Car decks in a parking tower hang from cross arms, and four of these legs join each deck to its two arms.

Take the pivot axis, above the deck's middle, as the datum. An arm ends in an upright plate 825 mm to the side, 2,520 mm lengthwise and level with the axis; it is 15 mm thick and can be bored for the leg, with 95 mm of room behind it in an arm 68 mm wide inside. At the deck, a foot plate faces outward 1,030 mm to the side. It is centred 1,730 mm lengthwise, and reaches from 1,530 to 1,730 mm below the axis.

In the turns a neighbour's deck swings across. Down to 700 mm below the axis, keep the leg more than 2,050 mm lengthwise from the middle. Each leg carries 8 kN. Outdoors. We build 1,440 a year.

The leg must leave the arm sideways, turn down outside the deck, and lean inward to reach the foot. One bent tube does all three. A lean of 26 degrees takes it to the foot, and at 700 mm down it is still about 2,140 mm from the middle, clear of the passing deck.

At that lean, 8 kN of weight makes 8.9 kN along the tube. It acts 237 mm outside the arm's end, so the tube is bent there with 2.1 kN m. A tube of 63.5 × 6 mm in S355 sees about 148 MPa.

A stub of 115 mm passes through the end plate into the arm and is welded there. Then come a right-angle bend of 230 mm radius and a straight of 1,665 mm. With a single bend in one plane, left and right, front and rear are the same piece, which suits 1,440 a year on one bending tool.

The model, in OpenSCAD:

```openscad
// Leg.
//
// The origin is the middle of the stub's inner end, level with the pivot axis, 717 to the side and 2520 lengthwise.
// x points outward along the arm, y down along the leaning straight.

$fn = 96;
eps = 0.01;

LEG_TUBE = 63.5;  // diameter
LEG_WALL = 6;
LEG_STUB = 115;
LEG_R = 230;
LEG_STRAIGHT = 1665;
BEND_FN = 360;

// A round bar along the leg's centre line, longer by extra at both ends.
module bend(d, extra = 0) {
    translate([-extra, 0, 0])
        rotate([0, 90, 0])
            cylinder(d = d, h = LEG_STUB + extra + eps);

    translate([LEG_STUB, LEG_R, 0])
        rotate([0, 0, -90])
            rotate_extrude(angle = 90, $fn = BEND_FN)
                translate([LEG_R, 0])
                    circle(d = d, $fn = 96);

    translate([LEG_STUB + LEG_R, LEG_R - eps, 0])
        rotate([-90, 0, 0])
            cylinder(d = d, h = LEG_STRAIGHT + extra + eps);
}

difference() {
    bend(LEG_TUBE);
    bend(LEG_TUBE - 2 * LEG_WALL, extra = 1);
}
```
